In a drone's camera gimbal this arm links the yaw motor to the roll motor. The datum is where their axes cross; y points rearward, z up.
- Yaw motor: 24 mm in diameter, hanging on the z axis. Its turning end face is at z = 69, and the turning part is 8 mm high.
- Roll motor: 24 mm in diameter, on the y axis. Its fixed rear face is at y = 66, and it points forward.
- Each face has two M2 threads, 5 mm deep, on a 15 mm circle. With the lead's outlets as below, they lie at (x, y) = (5.3, -5.3) and (-5.3, 5.3) on the yaw motor, and at (x, z) = (5.3, 5.3) and (-5.3, -5.3) on the roll motor.
- A lead of six fine wires runs from (0, 12, 73) to (0, 60, 12) and must not snag.
- The moving camera sweeps up to z = 61, and its carrier back to y = 46.
- It carries up to 0.4 kg, at 5 g in a landing.
- A hundred a year.

The arm must pass over and behind the camera, so it is a crank: back from the yaw motor, then down a slope to the roll motor. Its lowest point over the camera is at z = 65, 4 mm clear.

At 5 g the load is about 20 N, which nylon carries if the section is deep. The crank is 15 mm wide, with an 8 mm groove along its outer side. The lead lies in that groove, and 3.5 mm walls remain on both sides, so the arm works as a stiff channel.

Each end is a cup of 28 mm diameter round its motor, with 0.4 mm of play a side. Screws pass 2 mm of nylon under their heads, and their heads sit in 4.4 mm counterbores, so M2 x 6 screws reach 4 mm into the motors.

Crank, cups and groove face different ways. Sintered PA12 makes them in one piece without tooling.

The part in CadQuery (millimetres):

```python
"""Yaw arm."""

import math
import cadquery as cq

CLEAR = {2: 2.4, 3: 3.4, 4: 4.5, 5: 5.5, 6: 6.6}


def polar(r, angle):
    return (r * math.cos(math.radians(angle)), r * math.sin(math.radians(angle)))


PLATE = 3
THIN_PLATE = 2
RACK_Z = 431
GIMBAL_Y, CAMERA_Z = -232, 308
SHELF_Z = RACK_Z - PLATE
GIMBAL_BOX = (52, 56, 13)
DAMPER_H = 14
UPPER_PLATE_Z = SHELF_Z - GIMBAL_BOX[2] - THIN_PLATE
LOWER_PLATE_Z = UPPER_PLATE_Z - DAMPER_H - THIN_PLATE
SERVO_D = 24
SERVO_LEN = 20
CUP_D = 28
SERVO_SCREWS = [polar(7.5, a) for a in (45, 225)]
ROLL_Y = -166
SERVO_GRIP = 2  # under the head of each motor screw


def servo_screw_holes(servo, z, out):
    shanks = (
        cq.Workplane(servo).workplane(offset=z)
        .pushPoints(SERVO_SCREWS).circle(CLEAR[2] / 2).extrude(out * SERVO_GRIP)
    )
    heads = (
        cq.Workplane(servo).workplane(offset=z + out * SERVO_GRIP)
        .pushPoints(SERVO_SCREWS).circle(4.4 / 2).extrude(out * 8)
    )
    return shanks.union(heads)


yaw = cq.Plane(origin=(0, 0, LOWER_PLATE_Z - CAMERA_Z), xDir=(1, 0, 0), normal=(0, 0, -1))
roll = cq.Plane(origin=(0, ROLL_Y - GIMBAL_Y, 0), xDir=(1, 0, 0), normal=(0, -1, 0))

crank = (
    cq.Sketch()
    .polygon([(8, 68), (27, 68), (53, 33), (53, 8), (64, 8), (64, 37), (33, 79), (8, 79), (8, 68)])
    .vertices(cq.selectors.BoxSelector((9, 9, -1), (100, 100, 1)))
    .fillet(10)
    .reset()
)
arm = cq.Workplane("YZ").placeSketch(crank).extrude(7.5, both=True)

yaw_cup = (
    cq.Workplane(yaw).workplane(offset=8)
    .circle(CUP_D / 2).extrude(SERVO_LEN + 4 - 8)
    .faces("<Z").edges().chamfer(1)
)
roll_cup = (
    cq.Workplane(roll).workplane(offset=-7)
    .circle(CUP_D / 2).extrude(13 + 7)
    .faces(">Y").edges().chamfer(1)
)
arm = arm.union(yaw_cup).union(roll_cup)

arm = arm.cut(cq.Workplane(yaw).circle((SERVO_D + 0.8) / 2).extrude(SERVO_LEN))
arm = arm.cut(cq.Workplane(roll).circle((SERVO_D + 0.8) / 2).extrude(SERVO_LEN))

# groove for the lead
groove = (
    cq.Workplane("YZ")
    .polyline([(8, 70.5), (28, 70.5), (57, 32), (57, 8), (62.5, 8), (62.5, 16), (70, 16), (70, 85), (16, 85), (16, 76), (8, 76)])
    .close()
    .extrude(4, both=True)
)
arm = arm.cut(groove)

arm = arm.cut(servo_screw_holes(yaw, SERVO_LEN, 1))
arm = arm.cut(servo_screw_holes(roll, 0, -1))

result = arm
```
